Plastic pellets, 1 to 5 mm across, fall from a vertical pipe and must slide sideways into an extruder's throat. This part is the sloping piece between them.

Take the point where the slope's axis meets the extruder screw's axis as datum. The slope rises at 45 degrees. Its lower end sits in a water-cooled housing, in a socket 42.2 mm in diameter whose floor is 58 mm up the slope; a 30 mm hole goes on from there. The vertical pipe is 41.9 mm outside and 34 mm inside. Its axis is 133 mm to the side of the screw's axis, so the two axes cross 188 mm up the slope. You may choose the joint's cut for both pipes.

The pellets are dry and abrasive, and flow at up to 35 kg/h. The weight above is held elsewhere. We need 20 a year.

A plain tube does this job: 42 outside, 34 inside, of stainless steel 304, which neither rusts nor sheds paint into the pellets. The bore matches the vertical pipe's, so there is no step at the bend.

The axes meet at 45 degrees. If both pipes are cut at half of that, 22.5 degrees, their ends are almost the same ellipse and can be butt-welded all round. A pipe cut square would need a saddle-shaped end on the other.

From the socket's floor to the crossing point the tube is 188 - 58 = 130 long on its axis. The lower end is square and stands on that floor, which sets the depth. In the 42.2 socket it has 0.1 all round, the right gap for a retaining compound. The hole below is 30, which leaves a ledge 2 wide; a few pellets may rest on it when the material is changed. Sawing is the only cutting needed.

The part in OpenSCAD (millimetres):

```openscad
// Feed chute. Its origin is where its axis crosses the vertical pipe's, 188 up the slope
// from the screw's axis; z points up the slope, so the lower end is at z = -130.

$fn = 96;

EXTRUDER_X = -15;
THROAT_ANGLE = 45;
PIPE_BORE = 34;
TUBE_D = 42;
VALVE_X = 118;
eps = 0.01;

CHUTE = [58, (VALVE_X - EXTRUDER_X) / cos(THROAT_ANGLE)];
MITRE = (90 - THROAT_ANGLE) / 2;
span = [-size(CHUTE), TUBE_D];
tilt = -MITRE;

function size(span) = span[1] - span[0];

// Cylinder over the span z.
module rod(d, z) {
    translate([0, 0, z[0]])
        cylinder(d = d, h = size(z));
}

module pipe() {
    difference() {
        rod(TUBE_D, span);
        rod(PIPE_BORE, [span[0] - eps, span[1] + eps]);

        // Mitred top end
        rotate([0, tilt, 0])
            translate([-TUBE_D, -TUBE_D, 0])
                cube(2 * TUBE_D);
    }
}

pipe();
```
